- One of two facing pads that grip upright sample cups, 30 to 42 mm in diameter and up to 2 kg.
- Seat: a flat finger face 28 mm wide, with two M4 screws 40 mm apart along the finger. They project 8 mm from the face.
- The two finger faces are 68 mm apart when open, and each moves in by up to 15 mm. The fingers approach from the side, so an open pair must pass over the largest cup.
- Each pad carries two glued rubber strips, 1.5 mm thick and 8 mm wide, which alone should touch the cup.
- Gripping force: 105 N a finger.
- Cups must centre themselves along the finger.
- Cement dust, frequent wiping. 400 a year.

A shallow vee across the finger takes any cup in the range, and centres it on strips of acetal, but not surely on rubber ones. At 12 mm thick, two pads leave 68 - 24 = 44 mm when open. The strips stand 0.2 mm proud of each, so a 42 mm cup passes with 0.8 mm each side.

The vee is 30 mm wide and 6 mm deep, so its flanks slope 21.8°. A 30 mm cup touches 6.6 mm from the root line and a 42 mm cup 9.0 mm, both on a strip that lies from 5 to 13 mm. The root is rounded 12 mm. That curve ends 4.8 mm up the flank, just before the strip. The smallest cup needs 10 mm of the 15 mm stroke.

Each strip presses with 105 / (2 x cos 21.8°) = 57 N, trivial for aluminium 6061.

An off-centre cup slides toward the root only if its friction on the strips is under tan 21.8° = 0.4. Dry rubber has 0.5 or more, so with rubber strips the pads can clamp the cup where it stands, and the need to centre is missed. The strips' designer is therefore asked for acetal in place of the brief's rubber, of the same 1.5 x 8 mm, etched on the back for the glue. The pad's flanks take them as they are; the model shows only the bare pad, with no strips. At a friction of about 0.25 the cup slides home, and the four strips still hold 4 x 57 x 0.25 = 57 N against its weight of 20 N.

The pad is 54 mm long, which leaves flats beside the vee for two M4 threads. They go right through, so the 8 mm of screw cannot bottom. The profile is milled from bar, 28 mm wide like the finger.

CAD program (CadQuery, mm):

```python
"""Finger pad."""

import cadquery as cq

FINGER_H = 28
PAD_LENGTH = 54
PAD_T = 12
PAD_SCREWS = [(-20, 0), (20, 0)]
VEE_HALF = 15
VEE_DEPTH = 6

PAD_OUTLINE = [(-PAD_LENGTH / 2, 0), (-PAD_LENGTH / 2, -PAD_T), (-VEE_HALF, -PAD_T), (0, VEE_DEPTH - PAD_T), (VEE_HALF, -PAD_T),
               (PAD_LENGTH / 2, -PAD_T), (PAD_LENGTH / 2, 0)]  # the vee takes sample cups of 30 to 42 mm


def make_finger_pad():
    return (
        cq.Workplane("XZ")
        .polyline(PAD_OUTLINE)
        .close()
        .extrude(FINGER_H / 2, both=True)
        .edges(cq.selectors.NearestToPointSelector((0, 0, VEE_DEPTH - PAD_T)))
        .fillet(12)
        .faces("<Z")
        .edges("<X or >X")
        .fillet(1)
        .faces(">Z")
        .workplane(origin=(0, 0, 0))
        .pushPoints(PAD_SCREWS)
        .hole(4)
    )


result = make_finger_pad()
```
